The second stage of a small planetary gearbox needs its sun gear, which must give a ratio of 4.5 inside a 70-tooth ring of module 0.4. From the sun's front end, four 24-tooth planets, shifted by +0.25 and standing on a 9 mm radius, mesh over the first 14 mm; the sun then passes a 9.6 mm hole and is driven by a disc 26.5 mm across that lies from 18.6 to 23.6 mm and whose opening can be cut to suit. It transmits 7.78 N m at peak and turns at up to 2,500 rpm in grease, and 800 a year are wanted.

A ratio of 4.5 is 1 + 70/20, so the sun has 20 teeth. A shift of +0.3 suits the mesh to the 9 mm radius and gives 9.04 mm over the tips, which passes the 9.6 mm hole.

If sun and disc were one piece, the disc would stand in the hob's way. As a piece of its own, the sun is hobbed right through, and its teeth also serve as the spline in the disc. Over the last 5 mm they are ground down to 8.4 mm, which makes a true press seat and a shoulder. The disc can reach in to 7.7 mm, so 20 flanks of 0.35 x 5 mm share 1,930 N, about 55 MPa.

Each planet mesh carries 7,780/(4 × 4) = 486 N, so the teeth are case-hardened 16MnCr5. Torsion at the 7.24 mm root is only about 105 MPa.

CAD program (FreeCAD, mm):

```python
"""Output sun."""

import math
import FreeCAD as App
import Part
from FreeCAD import Vector

END_PLAY = 0.1
BREAK = 0.3
MODULE = 0.4  # one module for both stages, of a hob that the shop has
PRESSURE_ANGLE = 20
BACKLASH = 0.03
SUN_TEETH, SUN_SHIFT = 20, 0.3
CAGE_WIDTH = 7
CHEEK = 3.3
WINDOW_FRONT = 145.5
WINDOW_LENGTH = 2 * (CAGE_WIDTH + END_PLAY)
OUTPUT_PLANETS, CARRIER_REAR = WINDOW_FRONT + END_PLAY, WINDOW_FRONT + WINDOW_LENGTH + CHEEK
GEAR_WASHER = 1
DISC_FRONT, DISC = CARRIER_REAR + GEAR_WASHER + 2 * END_PLAY, 5
SUN_D = MODULE * (SUN_TEETH + 2 + 2 * SUN_SHIFT)
SUN_SEAT_D = 8.4


def polar(radius, angle):
    return Vector(radius * math.cos(math.radians(angle)), radius * math.sin(math.radians(angle)), 0)


def gear_outline(teeth, shift, root_d, tip_d, thinned=BACKLASH):
    """Involute teeth, one of them on +X."""
    pitch, pressure = MODULE * teeth / 2, math.radians(PRESSURE_ANGLE)
    base = pitch * math.cos(pressure)
    involute = lambda r: math.tan(math.acos(base / r)) - math.acos(base / r)
    thickness = MODULE * (math.pi / 2 + 2 * shift * math.tan(pressure)) - thinned
    half = lambda r: math.degrees(thickness / (2 * pitch) + involute(pitch) - involute(max(r, base)))
    root, tip, step = root_d / 2, tip_d / 2, 360 / teeth
    foot = max(root, base)
    radii = (foot, (foot + tip) / 2, tip)
    edges = []
    for k in range(teeth):
        middle = k * step
        rising = [polar(r, middle - half(r)) for r in radii]
        falling = [polar(r, middle + half(r)) for r in reversed(radii)]
        root_start = polar(root, middle - half(root))
        root_end = polar(root, middle + half(root))
        if foot > root:
            edges.append(Part.LineSegment(root_start, rising[0]).toShape())
        edges.append(Part.Arc(*rising).toShape())
        edges.append(Part.Arc(rising[-1], polar(tip, middle), falling[0]).toShape())
        edges.append(Part.Arc(*falling).toShape())
        if foot > root:
            edges.append(Part.LineSegment(falling[-1], root_end).toShape())
        next_root = polar(root, middle + step - half(root))
        edges.append(Part.Arc(root_end, polar(root, middle + step / 2), next_root).toShape())
    return Part.Face(Part.Wire(edges))


# A round piece, measured from its own front face
length = DISC_FRONT + DISC - OUTPUT_PLANETS
shoulder = DISC_FRONT - OUTPUT_PLANETS
half_section = Part.Face(Part.makePolygon([Vector(r, 0, z) for r, z in (
    (0, 0),
    (SUN_D / 2 - BREAK, 0),
    (SUN_D / 2, BREAK),
    (SUN_D / 2, shoulder),
    (SUN_SEAT_D / 2, shoulder),
    (SUN_SEAT_D / 2, length - BREAK),
    (SUN_SEAT_D / 2 - BREAK, length),
    (0, length),
    (0, 0),
)]))
blank = half_section.revolve(Vector(0, 0, 0), Vector(0, 0, 1), 360)
blank.rotate(Vector(0, 0, 0), Vector(0, 0, 1), 180 / SUN_TEETH)  # the seam lies in a tooth gap

teeth = gear_outline(SUN_TEETH, SUN_SHIFT, SUN_D - 4.5 * MODULE, SUN_D + 0.1).extrude(Vector(0, 0, length))
sun = blank.common(teeth)

result = sun
Part.show(result)
```
